This plate closes the front of a plasma-coating wafer boat and is one of its electrodes. Datum: middle of the lower edge, x along, y up, seen from the front.

- Behind it hang six 156 mm wafers, centred at x = ±85, ±255, ±425, y = 96, turned 2.5° clockwise. Nothing outside shields their backs from plasma; the plate must.
- Each rests on three pins with pressed 9 mm bases, at (−81.8, −38), (−38, −81.8) and (81.8, 38) from its centre on the turned axes.
- 6 mm tie rods pass at x = 0, ±170, ±340, ±510, y = 14 and 186.
- 8 mm rods at x = ±556.5 and ±577.5, y = 10, clamp it to contact blocks at x = ±548 to ±586, y = 0 to 33.
- Parts of opposite pole lie at the same x, y = 100 to 133. Stay 20 mm clear.

Service reaches 600 °C. Keep it light. We need 1,000 a year.

The wafers' backs must stay dark to the plasma, so the plate has no windows. It is graphite, 2.3 mm thick, skimmed from a sawn slice and routed on a vacuum table.

To save mass, six 140 mm square recesses are cut 1 mm deep from outside. They remove about 114 cm³, or 0.2 kg, and leave a 1.3 mm floor. Their edges stay 7.3 mm from the pin holes, so the pins sit in full thickness. All recesses are on one face, so one clamping cuts them, and the wafer side stays flat.

The body ends at x = ±520, 28 mm from the parts of opposite pole. Tabs 33 mm high run on to ±586 and cover the contact blocks fully. A 25 mm radius eases each tab into the body.

Tie rods get 6.3 mm holes and bar rods 8.4 mm. The 9 mm pin holes are reamed to H6 for the press fit.

The model, in CadQuery:

```python
"""Front plate."""

import cadquery as cq

PLATE_T = 2.3
BODY_END, PLATE_H, CORNER_R = 520, 192, 6
TAB_END, TAB_R = 586, 25
POCKETS, POCKET_PITCH, TILT = 6, 170, 2.5
WINDOW, WINDOW_R = 140, 20
RECESS, RIM_SLOPE = 1, 45  # the plate is only thinned from outside, and shields its wafers' backs
TIE_ROWS = 14, 186
WAFER = 156
PIN_HOLE, PIN_OFFSET = 9, 38
NECK_D = 7.6
BAR_W = 38
BAR_H = 33
BAR_X = TAB_END - BAR_W / 2
ROD_SPAN, ROD_IN = 21, 10
ROD_X = BAR_X - ROD_SPAN / 2, BAR_X + ROD_SPAN / 2
TIE_HOLE = 6.3
ROD_HOLE = 8.4
POCKET_AT = [
    cq.Location((((n - (POCKETS - 1) / 2) * POCKET_PITCH), PLATE_H / 2, 0), (0, 0, 1), -TILT)
    for n in range(POCKETS)
]
TIE_AT = [((n - POCKETS / 2) * POCKET_PITCH, y) for y in TIE_ROWS for n in range(POCKETS + 1)]
SEAT = (WAFER + NECK_D) / 2
PIN_AT = [
    (at * cq.Location((x, y, 0))).toTuple()[0]
    for at in POCKET_AT
    for x, y in ((-SEAT, -PIN_OFFSET), (-PIN_OFFSET, -SEAT), (SEAT, PIN_OFFSET))
]

right = [(TAB_END, 0), (TAB_END, BAR_H), (BODY_END, BAR_H), (BODY_END, PLATE_H)]
corners = right + [(-x, y) for x, y in reversed(right)]

part = (
    cq.Workplane("XY")
    .polyline(corners)
    .close()
    .extrude(PLATE_T / 2, both=True)
)
part = part.edges("|Z").edges(
    cq.selectors.BoxSelector((-BODY_END - 1, BAR_H - 1, -1), (BODY_END + 1, BAR_H + 1, 1))
).fillet(TAB_R)
part = part.edges("|Z").edges(">Y").fillet(CORNER_R)

part = (
    part.faces(">Z")
    .workplane(origin=(0, 0, 0))
    .pushPoints(TIE_AT)
    .hole(TIE_HOLE)
    .pushPoints(PIN_AT)
    .hole(PIN_HOLE)
    .pushPoints([(end * x, ROD_IN) for end in (-1, 1) for x in ROD_X])
    .hole(ROD_HOLE)
)

window = cq.Sketch().rect(WINDOW, WINDOW).vertices().fillet(WINDOW_R)
recess = (
    cq.Workplane("XY", origin=(0, 0, PLATE_T / 2))
    .placeSketch(window)
    .extrude(-RECESS, taper=RIM_SLOPE)
)
for at in POCKET_AT:
    part = part.cut(cq.Workplane(obj=recess.val().moved(at)))

result = part
```
